On a hollow motor shaft turning at 6,000 rpm, rotor, bearings and a brake hub are clamped against a shoulder by one M25 x 1 fastener, which is to be designed here. It bears on the hub's rear face; usable thread runs from 1 to 4.8 mm behind that face. After it is tight, a brake disc with a hexagon hole of 29.2 mm across flats has to pass over it to reach the hub, whatever angle the fastener has stopped at. The brake's 32.5 mm bore then surrounds it, so it can be tightened only from behind and beforehand. It must hold against 110 N of shaft thrust, in a dry space with thread locker; 1,000 a year.

The disc settles the shape. A hexagon nut would pass through the 29.2 mm hole only when it happened to stop in line with it, so the outside is round, 29 mm across, and clears the hole's flats by 0.1 a side at any angle.

That leaves a wall of 2 mm and nothing outside for a spanner. Four slots, 3 mm wide and 1.5 deep, cross the rear face and take a pin socket from behind.

The nut is 5 mm long, which covers the whole usable thread, nearly four turns. With 110 N to hold, plain free-cutting steel 11SMnPb30 is ample. It is bored, threaded and parted off from bar, slotted, tumbled and blackened.

The part in FreeCAD (millimetres):

```python
"""Lock nut. z = 0 is its rear face, with the slots; +Z points to the brake hub, whose rear face lies at z = NUT_T."""

import FreeCAD as App
import Part
from FreeCAD import Vector

EDGE = 0.3
SHAFT_D = 25
NUT_D = 29
NUT_T = 5
NUT_SLOTS, NUT_SLOT_W, NUT_SLOT_DEPTH = 4, 3, 1.5  # in its rear face, for a pin socket
LOCK_NUT = [
    (SHAFT_D / 2, NUT_T),
    (NUT_D / 2 - EDGE, NUT_T),
    (NUT_D / 2, NUT_T - EDGE),
    (NUT_D / 2, EDGE),
    (NUT_D / 2 - EDGE, 0),
    (SHAFT_D / 2, 0),
]


def half_section(corners):
    points = [Vector(r, 0, z) for r, z in corners]
    return Part.Face(Part.makePolygon(points + points[:1]))


nut = half_section(LOCK_NUT).revolve(Vector(0, 0, 0), Vector(0, 0, 1), 360)

slot = Part.makeBox(
    NUT_D / 2, NUT_SLOT_W, NUT_SLOT_DEPTH,
    Vector(SHAFT_D / 2 - NUT_D / 4, -NUT_SLOT_W / 2, 0),
)
slots = [
    slot.rotated(Vector(0, 0, 0), Vector(0, 0, 1), i * 360 / NUT_SLOTS)
    for i in range(NUT_SLOTS)
]

result = nut.cut(slots).removeSplitter()
Part.show(result)
```
